Insulate and support the cold steel bowl of a laboratory centrifuge. Datum: bowl axis; z = 0 on the base plate, on which the part stands; angles from the x axis.

- Bowl: floor underside z 75; flange underside z 166.5, out to radius 156 mm. The flange rests on this part.
- Cooling coil round the bowl: 288.1 mm outside diameter, z 94 to 162. Its lower end leaves along a tangent at angle 0, toward -y; the 2 mm tube that feeds it turns up 48 mm along and leaves over the coil, with the suction line.
- Steel cylinder outside: 324 mm inside diameter.
- The motor, 164 mm across its flange, must lift out through the middle.
- Drain, 12 mm across, at (-104, 0); probe, 8 mm, at (-60, -85).
- Keep open at the foot: 104 x 20 mm at 180°, 70 x 50 mm at 90°, 30 x 24 mm at -30° and 210°. An insulated suction line leaves near 30°, above z 149; within this part it is the bare 8 mm tube, centred at z 158.
- Bowl at -10 °C, room at 25 °C: under 15 W through the foam.
- Condensation; 2,000 a year.

The shape has to stand on the base, carry the bowl's flange and fill an awkward ring, so I foam rigid polyurethane in a closed mould. Closed cells take up little condensate.

Outside it is 323.4 mm at the top, 0.3 mm a side inside the cylinder, and narrows downward for release. The inner wall starts 0.5 mm outside the coil. That leaves about 16 mm of foam at the side, and I make the floor 18 mm. At 0.025 W/mK and 35 K the side leaks about 5 W and the floor 2 W, before the openings are counted.

A 170 mm hole lets the motor out. Below the floor the part becomes a skirt some 20 mm thick, which carries the load past the motor and is notched for tray, air and cables. Channels take the coil's ends. The suction channel's sides lean 4°, where the mould shuts on them.

The model, in CadQuery:

```python
"""Foam jacket. Here z counts from the bench: the base plate's top, the brief's z = 0, is at z = 44."""

import math

import cadquery as cq

WALL = 3
DECK = 225
BASE, BASE_T = 44, 6  # top of the steel base
BOWL_R = 135
BOWL_T = 1
BOWL_FLOOR = 120
BOWL_TOP = 211.5
BOWL_HOLE = 170
GUARD_R = 166
GUARD_T = 4
GUARD_TOP = DECK - WALL - BASE_T
CABLE_ANGLES, CABLE_GATE, TRAY_GATE, AIR_GATE = (-30, 210), (30, 24), (104, 20), (70, 50)
COIL_D = 8
COIL_PITCH = 15
COIL_TURNS = 4
COIL_Z = 142
COIL_R, COIL_TOP = BOWL_R + BOWL_T + COIL_D / 2 + 0.05, COIL_Z + COIL_TURNS * COIL_PITCH
DRAIN, PROBE, DRAIN_D, PROBE_D = (-104, 0), (-60, -85), 8, 8


def turned(*corners):
    """A body of revolution about Z from corners (r, z) or (r, z, radius)."""
    points = [c[:2] for c in corners]
    profile = cq.Sketch().polygon(points + points[:1])
    for u, v, r in (c for c in corners if len(c) == 3):
        profile = profile.vertices(cq.selectors.NearestToPointSelector((u, v, 0))).fillet(r).reset()
    return cq.Workplane("XZ").placeSketch(profile).revolve(360, (0, 0, 0), (0, 1, 0))


def gates():
    """Ways through jacket and steel cylinder for the tray, the motor's warm air and the cables, and a last one, through the cylinder only, for the suction line: (angle, width, from z, to z)."""
    low = [(180, TRAY_GATE), (90, AIR_GATE), *[(a, CABLE_GATE) for a in CABLE_ANGLES]]
    return [(a, width, BASE, BASE + height) for a, (width, height) in low] + [(30.5, 48, COIL_TOP - 9, GUARD_TOP)]


def suction_channel():
    height, angle = 30, 4  # the mould shuts on these sides
    spread = 2 * height * math.tan(math.radians(angle))
    channel = cq.Workplane("XY")
    for x0, y0, x1, y1 in ((-20, 0, 5, 67), (-5, 61, 12, 100)):
        leg = (
            cq.Workplane("XY", origin=(COIL_R, 0, COIL_TOP - 5 + height))
            .moveTo((x0 + x1) / 2, (y0 + y1) / 2)
            .rect(x1 - x0 + spread, y1 - y0 + spread)
            .extrude(-height, taper=angle)
        )
        channel = channel.add(leg) if not channel.objects else channel.union(leg)
    return channel


top, floor, outer, inner = BOWL_TOP - BOWL_T, BOWL_FLOOR - BOWL_T, GUARD_R - GUARD_T - 0.3, COIL_R + COIL_D / 2 + 0.5
body = turned(
    (BOWL_HOLE / 2, floor),
    (inner, floor, 20),
    (inner + 1.5, top),
    (outer, top),
    (outer - 2.5, BASE),
    (140, BASE),
    (138, floor - 18, 6),
    (BOWL_HOLE / 2, floor - 18),
)
for at, d in ((DRAIN, DRAIN_D + 4), (PROBE, PROBE_D)):
    body = body.cut(cq.Workplane("XY", origin=(*at, floor + 1)).circle(d / 2 + 0.5).extrude(-20))
for angle, width, low, high in gates()[:-1]:
    gate = (
        cq.Workplane("XY", origin=(BOWL_R + 10, 0, low))
        .box(50, width, high - low, centered=(True, True, False))
        .rotate((0, 0, 0), (0, 0, 1), angle)
    )
    body = body.cut(gate)
# channels for the coil's two ends
body = body.cut(
    cq.Workplane("XY", origin=(COIL_R - 2, -27, COIL_Z - 5)).box(14, 54, 100, centered=(True, True, False))
)
body = body.cut(suction_channel())

result = body
```
